Where a fab's supply cable drops into a power cabinet, a three-sided hood needs a top that holds the cable's gland. The hood's open back stands against a lower enclosure, and a gap is left above that enclosure's roof.

Datum: rear ends of the hood's side walls, at their top edge; x points forward, away from the enclosure.
- Hood: 410 wide, reaching to x 215, with walls 2 thick.
- The enclosure's wall is at x 0. Its roof lies 28 below the datum and runs backward. The gap above it must be shut, without resting on the roof.
- Gland: snaps into a 75 mm hole in 2 mm sheet, centred at x 105 and midway across.
- The fab's own tray carries the cable's weight.
- 60 a year, indoors.

The gland's snap fit sets the sheet at 2 mm, and steel DC01 suits a laser-cut part that is welded to the hood.

The top covers the hood's full 410 × 215. At the back it runs on past the wall's face and turns down in a lip, which closes the gap with one bend instead of a second piece. The lip's inner face is 2 behind the ends of the side walls, so that the inside of its bend, with a radius of 2, clears their corners. By itself this would leave a slit 2 wide and 27 high open at each side, so both slits are filled with polyurethane sealant after coating. The lip reaches 29 below the plate's top, which leaves 1 above the enclosure's roof, so the plate never rests on it. That 1 would stay open along the full 410, so it is filled with the same sealant once the hood stands against the enclosure. The sealant stays soft, so the plate still doesn't rest on the roof, but this bead has to be cut before the hood can come away again. The model leaves the sealant out.

The 75 mm hole is centred across the width, with its centre 110 from the front edge when measured on the plate. That leaves flat sheet all round for the gland's collar. The plate is powder-coated after welding.

The model, in CadQuery:

```python
"""Gland plate. Here x points backward, so the hood lies at negative x, and z = 0 is the plate's top, 2 above the side walls' top edge."""

import cadquery as cq

SHEET = 2

REAR_WALL = 1240
REAR_HALF = 540
TOP_Z = 2580
HOOD_X = 1025
HOOD_W = 410
HOOD_TOP = 2610
SUPPLY_AT = (HOOD_X + 110, HOOD_W / 2 - REAR_HALF)
GLAND_D = 75

lip_z = TOP_Z + 1 - HOOD_TOP
front_x = HOOD_X - REAR_WALL

plate = (
    cq.Workplane("XZ")
    .moveTo(2 * SHEET, lip_z)  # its lip shuts the hood's back over the roof, with sealant at both ends and underneath
    .lineTo(2 * SHEET, -2 * SHEET)
    .tangentArcPoint((0, 0), relative=False)
    .lineTo(front_x, 0)
    .lineTo(front_x, -SHEET)
    .lineTo(0, -SHEET)
    .tangentArcPoint((SHEET, -2 * SHEET), relative=False)
    .lineTo(SHEET, lip_z)
    .close()
    .extrude(-HOOD_W)
)

gland = (
    cq.Workplane("XY", origin=(SUPPLY_AT[0] - REAR_WALL, HOOD_W / 2, 0))
    .circle(GLAND_D / 2)
    .extrude(-SHEET)
)

result = plate.cut(gland)
```
